This fitting holds a removable boom on a multicopter's hub. Measure outward from the hub's edge and up from the boom's axis, in mm.

Hub plates lie 22 above and below the axis. M3 screws enter from above at -5 on the centre line and at -8, 10 either side; from below at -8, 10 and 18 either side. A cover on the hub's edge takes M3 screws 20 either side, 7 up and down.

The boom is an octagon 25 wide, 36 high, with 7 mm corner facets. Its end stops at +4; a key there, 6 wide and 3 long, lies 15.3 to 17.3 below the axis. Two M5 hand screws stand at +30. The upper one's shoulder bears at 20.5 and pulls the boom up with 0.7 kN. The lower one pushes it up with 1.4 kN.

Thrust is 80 N at +380. A 14 mm wire bundle passes through, round a 6.35 mm post centred 23 behind the edge. We need 900 a year, for outdoor use.

The boom must come out by hand yet have no play in flight. The bore's two upper facets therefore match the boom's and form a vee. The other flats have 0.1 to 0.3 mm of play, so the boom slides until the screws lift it. The bore is 46 mm deep and its mouth lies 20 mm beyond the screws: 2.1 kN × 20 mm = 42 N m, against 80 N × 330 mm = 26 N m.

It is milled from 7075-T6 billet and anodised. Rounded reliefs in the bore's corners let a cutter finish the flats.

The sleeve is 30 mm wide and only 2.2 mm thick over the boom. That is under three turns of M5, so a keel underneath gives the lower screw 6.7 mm of thread.

A flange 13 mm thick fills the space between the plates. The wire passage is 14 mm wide and sits low, so it admits the key only when the boom is upright. A 32 mm funnel behind it leads the wires round the post. The sides have shallow ribbed recesses.

The model, in FreeCAD:

```python
"""Boom socket. z runs out along the boom from the hub's edge, y is up.

Both wing screws drive the boom up into the bore's vee: the upper one pulls on a threaded insert in the boom's end, and the lower one, tapped in the keel, pushes on it.
At 1.2 N m they give 0.7 and 1.4 kN, 20 mm behind the mouth. That holds 42 N m against the 26 of full thrust, and leaves no play sideways."""

import math
import FreeCAD as App
import Part
from FreeCAD import Vector

M3 = 3
M5 = 5
M5_CLEAR = 5.5
THREAD_DEPTH = 7  # blind M3 threads
SLIDE_PLAY = 0.1  # a side
LEAD_IN = 0.4
TUBE_W = 25
TUBE_H = 36
TUBE_FACET = 7
HUB_R = 120
HUB_GAP = 44
SLEEVE_W, SLEEVE_H, SLEEVE_FACET, SLEEVE_R, SLEEVE_L = 30, 41, 8, 1.5, 50
KEEL_H, KEEL_FACET, KEEL_FROM = 4.5, 11.5, 0.5  # the sleeve is thicker underneath, for the lower wing screw's thread
SOCKET_DEPTH = 46
VEE_PLAY = 0.3  # over and under the boom, so that only its two upper facets bear
RELIEF_R, RELIEF_OUT = 5, 0.2  # the cutter's reliefs in the bore's corners
FLANGE_W, FLANGE_T, FLANGE_CHAMFER = 48, 13, 2
PASSAGE_W, PASSAGE_Y, PASSAGE_R = 14, (-18, 11), 5  # for the motor wires; it lies low, to take the boom's key
FUNNEL_D = 32  # leads wires and plugs past the rear post
SOCKET_SCREWS_TOP = ((112, -10), (115, 0), (112, 10))  # from the hub's centre, and across
SOCKET_SCREWS_UNDER = ((112, -18), (112, -10), (112, 10), (112, 18))
PANEL_FROM, PANEL_L, PANEL_H, PANEL_DEPTH, PANEL_RIB, PANEL_R = 12, 26, 13, 0.8, 2, 2  # ribbed recess in each side
PANEL_RIB_L = 21
BULKHEAD_SCREWS = (40, 14)  # across and high
LOCK_R = 150  # hub centre to wing screws
KEEL_Z = SLEEVE_H / 2 + KEEL_H
BOTH = (1, -1)


def grid(across, along):
    return [(i * across / 2, j * along / 2) for i in BOTH for j in BOTH]


def mirrored(half):
    """An outline from its right half."""
    return [*half, *((-x, *rest) for x, *rest in reversed(half))]


def flipped(half):
    """An outline from its upper half."""
    return [*half, *((x, -y, *rest) for x, y, *rest in reversed(half))]


def octagon_corners(w, h, facet):
    return mirrored([(w / 2 - facet, -h / 2), (w / 2, facet - h / 2), (w / 2, h / 2 - facet), (w / 2 - facet, h / 2)])


def over(upper, lower):
    """The upper half of one octagon on the lower half of another."""
    return [*lower[:2], *upper[2:6], *lower[6:]]


def outline(corners, radius=0.0, out=0.0):
    """A polygon with rounded corners; a corner given as x, y, r has its own radius.
    The arcs can be moved out toward their corners, as reliefs."""
    points = [Vector(c[0], c[1], 0) for c in corners]
    bends = []
    for i, corner in enumerate(points):
        r = corners[i][2] if len(corners[i]) > 2 else radius
        back = (points[i - 1] - corner).normalize()
        ahead = (points[(i + 1) % len(points)] - corner).normalize()
        inward = (back + ahead).normalize()
        half_angle = back.getAngle(ahead) / 2
        if r:
            to_centre = r / math.sin(half_angle) - out
            to_side = r - out * math.sin(half_angle)
            reach = to_centre * math.cos(half_angle) + math.sqrt(r**2 - to_side**2)
            bends.append((corner + back * reach, corner + inward * (to_centre - r), corner + ahead * reach))
        else:
            bends.append((corner, None, corner))
    edges = []
    for (start, middle, end), following in zip(bends, bends[1:] + bends[:1]):
        if middle is not None:
            edges.append(Part.Arc(start, middle, end).toShape())
        edges.append(Part.LineSegment(end, following[0]).toShape())
    return Part.Face(Part.Wire(edges))


def sleeve_section():
    return outline(over(octagon_corners(SLEEVE_W, SLEEVE_H, SLEEVE_FACET), octagon_corners(SLEEVE_W, 2 * KEEL_Z, KEEL_FACET)), SLEEVE_R)


def bore_at(at, way, d, depth):
    """A hole's cutter, from a place in a face that looks the given way."""
    return Part.makeCylinder(d / 2, depth, Vector(*at), Vector(*way) * -1)


def socket_bore():
    """Its two upper facets are a vee of the boom's own size; the other flats have play, and each corner has a relief."""
    w, h, facet = TUBE_W + 2 * SLIDE_PLAY, TUBE_H + 2 * VEE_PLAY, TUBE_FACET + SLIDE_PLAY
    points = over(octagon_corners(w, h, facet + VEE_PLAY), octagon_corners(w, h, facet))
    return outline(points, RELIEF_R, RELIEF_OUT)


def panel_sketch():
    """The recess in a socket's side, with a rib that runs out from its inner end; x along the boom."""
    end, rib = PANEL_FROM + PANEL_L, PANEL_FROM + PANEL_RIB_L
    half = [(rib, PANEL_RIB / 2, 0.4 * PANEL_RIB), (PANEL_FROM, PANEL_RIB / 2), (PANEL_FROM, PANEL_H / 2), (end, PANEL_H / 2)]
    return outline(flipped(half), PANEL_R)


def flange_section():
    return outline(octagon_corners(FLANGE_W, HUB_GAP, FLANGE_CHAMFER))


def passage_section():
    return outline(mirrored([(PASSAGE_W / 2, y) for y in PASSAGE_Y]), PASSAGE_R)


flange = flange_section().extrude(Vector(0, 0, -FLANGE_T))
sleeve = sleeve_section().extrude(Vector(0, 0, SLEEVE_L))
socket = flange.fuse(sleeve).removeSplitter()

# the keel clears the bottom plate's edge
socket = socket.cut(Part.makeBox(SLEEVE_W, KEEL_H, 2 * KEEL_FROM, Vector(-SLEEVE_W / 2, -HUB_GAP / 2 - KEEL_H, -KEEL_FROM)))

bore = socket_bore().translated(Vector(0, 0, SLEEVE_L)).extrude(Vector(0, 0, -SOCKET_DEPTH))
socket = socket.cut(bore).removeSplitter()
mouth = max(socket.Faces, key=lambda f: f.CenterOfMass.z)
rim = [e for w in mouth.Wires if not w.isSame(mouth.OuterWire) for e in w.Edges]
socket = socket.makeChamfer(LEAD_IN, rim)

passage = passage_section().translated(Vector(0, 0, -FLANGE_T))
socket = socket.cut(passage.extrude(Vector(0, 0, FLANGE_T + SLEEVE_L - SOCKET_DEPTH)))
socket = socket.cut(Part.makeCone(FUNNEL_D / 2, 0, FUNNEL_D / 2, Vector(0, 0, -FLANGE_T)))

panel = panel_sketch().rotated(Vector(0, 0, 0), Vector(0, 1, 0), -90)
for i in BOTH:
    socket = socket.cut(panel.translated(Vector(i * SLEEVE_W / 2, 0, 0)).extrude(Vector(-i * PANEL_DEPTH, 0, 0)))

lock = (0, SLEEVE_H / 2, LOCK_R - HUB_R)
socket = socket.cut(bore_at(lock, (0, 1, 0), M5_CLEAR, SLEEVE_H / 2))
socket = socket.cut(Part.makeCone(M5_CLEAR / 2 + LEAD_IN, M5_CLEAR / 2, LEAD_IN, Vector(*lock), Vector(0, -1, 0)))
socket = socket.cut(bore_at((0, -KEEL_Z, LOCK_R - HUB_R), (0, -1, 0), M5, KEEL_Z))
for j, row in zip(BOTH, (SOCKET_SCREWS_TOP, SOCKET_SCREWS_UNDER)):
    for r, x in row:
        socket = socket.cut(bore_at((x, j * HUB_GAP / 2, r - HUB_R), (0, j, 0), M3, THREAD_DEPTH))
for x, y in grid(*BULKHEAD_SCREWS):
    socket = socket.cut(bore_at((x, y, 0), (0, 0, 1), M3, FLANGE_T))

result = socket.removeSplitter()
Part.show(result)
```
